This is the hand's surface on the lever of a strap tensioner. Distances are from the lever's pivot, along the arm.

- It covers a die-cast aluminium arm, 19 mm wide, from 53.5 mm to the rounded end. Its height grows from 17.6 mm at 53.5 mm to 20.1 mm at 156 mm, where the end begins to swell. The arm has a shallow flute along each side and narrow recesses 2.4 mm wide.
- A hand pulls and pushes with up to 200 N, centred at 170 mm, and must not slide off the end.
- A steel roller 6 mm wide runs along the underside between 80 and 95 mm, pressing with up to 36 N when no strap is held.
- With the lever down, the first part dips between two walls 23.3 mm apart.
- It must not creep or twist on the arm. Oil and dust are normal.
- The shop can mould but not dip; 6,000 a year.

Soft PVC, moulded straight over the finished casting, gives a warm, non-slip surface and needs no glue. It runs into the arm's narrow recesses, and these keys stop it creeping or turning.

The skin is 1.5 mm thick on the top and sides of the straight arm and slightly more over most of the bulb and in the flutes. Beneath the straight arm it is 1.4 mm, and round the arm's long edges it thins to 1.1 mm above and 1.0 mm below. It follows the casting, so that it cools evenly. That makes the straight part 22 mm wide, which leaves about 0.7 mm to each wall. Flutes 2.6 mm deep give the fingers a hold, and their rims are rounded. The end swells to a bulb about 25 mm wide and 35 mm high, which keeps the hand from sliding off.

The underside is plain where the roller runs. Steel on soft PVC will wear a track there, which I accept at 36 N. A mould pin steadies the arm's far end from below and leaves a 4 mm hole.

The model, in CadQuery:

```python
"""Grip."""

import math
import cadquery as cq


def tan(angle):
    return math.tan(math.radians(angle))


DRAFT = 1.5
LEVER_HALF, LEVER_LOW, LEVER_TOP, LEVER_KNEE = 9.5, 9, 26.5, 48
RECESS, RECESS_WIDE, RECESS_PITCH, WEB = (64, 169), 2.4, 6, 4
GRIP_START, SKIN, FLUTE, FLUTE_V, FLUTE_R, FLUTE_DEEP, FLUTE_BLEND = 53.5, 1.5, (72, 166), 17, 6, 2.6, 4
STEADY_U, STEADY_D, STEADY_DEEP = 168, 4, 5  # a pin of the grip's mould steadies the lever from below and leaves a hole
GRIP_LOW, GRIP_TOP, GRIP_HALF = LEVER_LOW - SKIN, LEVER_TOP + SKIN, LEVER_HALF + SKIN
SAG = 1.4  # degrees by which the underside falls away toward the bulb
BULB = [  # u, underside, top, half width, corner radius
    (156, GRIP_LOW - (156 - GRIP_START) * tan(SAG), GRIP_TOP, GRIP_HALF, 3.5), (162, 4.8, GRIP_TOP, GRIP_HALF, 3.7), (168, 4.6, 28.5, GRIP_HALF, 4.3),
    (174, 4.4, 30.2, 11.2, 5.6), (180, 4.4, 33.8, 11.6, 7.5), (186, 4.7, 38, 12, 9.3), (192, 5.3, 40.7, 12.3, 10.5),
    (198, 6.5, 41.5, 12.2, 10.8), (204, 8.3, 40.5, 11.3, 10.2), (209.5, 11, 37.5, 9.5, 8.7), (213.5, 15, 33, 7, 6.3), (216, 20, 28, 3.8, 3.2)]
POCKETS = [(59, 17.5, 9), (175, 17.5, 13), (181.5, 19.5, 19), (188, 22, 23), (194.5, 23, 25), (201, 24, 23), (207.5, 24.5, 16)]  # u, v, height


def arm_section(row, inset=0):
    """The handle's section, drafted both ways from the parting."""
    u, low, top, half, r = row
    low, top, half, r = low + inset, top - inset, half - inset, r - inset
    lean = half * tan(DRAFT)
    corners = [(low, 0), (low + lean, -half), (top - lean, -half), (top, 0), (top - lean, half), (low + lean, half)]
    wire = cq.Wire.makePolygon([cq.Vector(u, v, z) for v, z in corners], close=True)
    return wire.fillet2D(r, [p for p in wire.Vertices() if abs(p.Z) > 0.1])


def bulb(inset=0):
    first, last = BULB[0][0], BULB[-1][0]
    sections = [arm_section((u - inset * ((u - first) / (last - first)) ** 4, *rest), inset) for u, *rest in BULB]
    return cq.Workplane(obj=cq.Solid.makeLoft(sections))


def flutes(r, blend=0):
    """The hollow along each side of the handle; a blend rounds its rim."""
    length, middle = FLUTE[1] - FLUTE[0], (sum(FLUTE) / 2, FLUTE_V)
    flute = (
        cq.Workplane("XY")
        .cylinder(length + 2 * r, r)
        .edges("%CIRCLE")
        .fillet(r - 0.01)
        .rotate((0, 0, 0), (0, 1, 0), 90)
        .translate((*middle, GRIP_HALF + FLUTE_R - FLUTE_DEEP))
    )
    if blend:
        slot = (
            cq.Workplane("XY", origin=(*middle, GRIP_HALF + 0.2))
            .slot2D(length + 2 * r + blend, 2 * r + blend)
            .extrude(2 * r)
        )
        flute = flute.union(slot)
        rim = flute.faces("|Z").faces("<Z").val().innerWires()[0]
        flute = flute.newObject(rim.Edges()).fillet(blend)
    return flute.mirror("XY", union=True)


def recess(u, v, length, angle=0):
    """A narrow slot that widens outward from the web."""
    depth = 10
    flare = 2 * depth * tan(3)
    return (
        cq.Workplane("XY", origin=(u, v, WEB / 2))
        .slot2D(length, RECESS_WIDE, angle)
        .workplane(offset=depth)
        .slot2D(length + flare, RECESS_WIDE + flare, angle)
        .loft()
        .faces("<Z")
        .edges()
        .fillet(0.8)
    )


def lever_blank():
    """The lever's arm, from the knee to the end of the bulb."""
    end = BULB[1][0]
    lever = (
        cq.Workplane("XY")
        .polyline([
            (LEVER_KNEE, LEVER_LOW),
            (end, LEVER_LOW - (end - LEVER_KNEE) * tan(SAG)),
            (end, LEVER_TOP),
            (LEVER_KNEE, LEVER_TOP),
        ])
        .close()
        .extrude(LEVER_HALF, taper=DRAFT)
        .mirror("XY", union=True)
    )
    # Only the long edges are rounded
    lever = lever.faces("<Z or >Z").edges().filter(lambda e: e.Length() > 50).fillet(1)
    lever = lever.union(bulb(SKIN + 0.2))

    # The skin follows the flutes; narrow recesses core out the arm and key it
    lever = lever.cut(flutes(FLUTE_R + SKIN + 0.3))
    slots = [recess(sum(RECESS) / 2, FLUTE_V + side * RECESS_PITCH / 2, RECESS[1] - RECESS[0]) for side in (-1, 1)]
    slots += [recess(u, v, height, 90) for u, v, height in POCKETS]
    for slot in slots:
        lever = lever.cut(slot).cut(slot.mirror("XY"))
    return lever


def steady_pin():
    """The pin of the grip's mould, from its seat in the lever outward."""
    seat = (STEADY_U, BULB[2][1] + SKIN + STEADY_DEEP, 0)
    return cq.Workplane("XZ", origin=seat).circle(STEADY_D / 2).extrude(40)


def grip_skin():
    # The skin is moulded over the lever rather than dipped in plastisol
    arm = cq.Solid.makeLoft([arm_section((GRIP_START, GRIP_LOW, *BULB[0][2:])), arm_section(BULB[0])], True)
    return (
        bulb()
        .union(cq.Workplane(obj=arm))
        .faces("<X")
        .edges()
        .fillet(0.8)
        .cut(flutes(FLUTE_R, FLUTE_BLEND))
    )


result = grip_skin().cut(lever_blank()).cut(steady_pin())
```
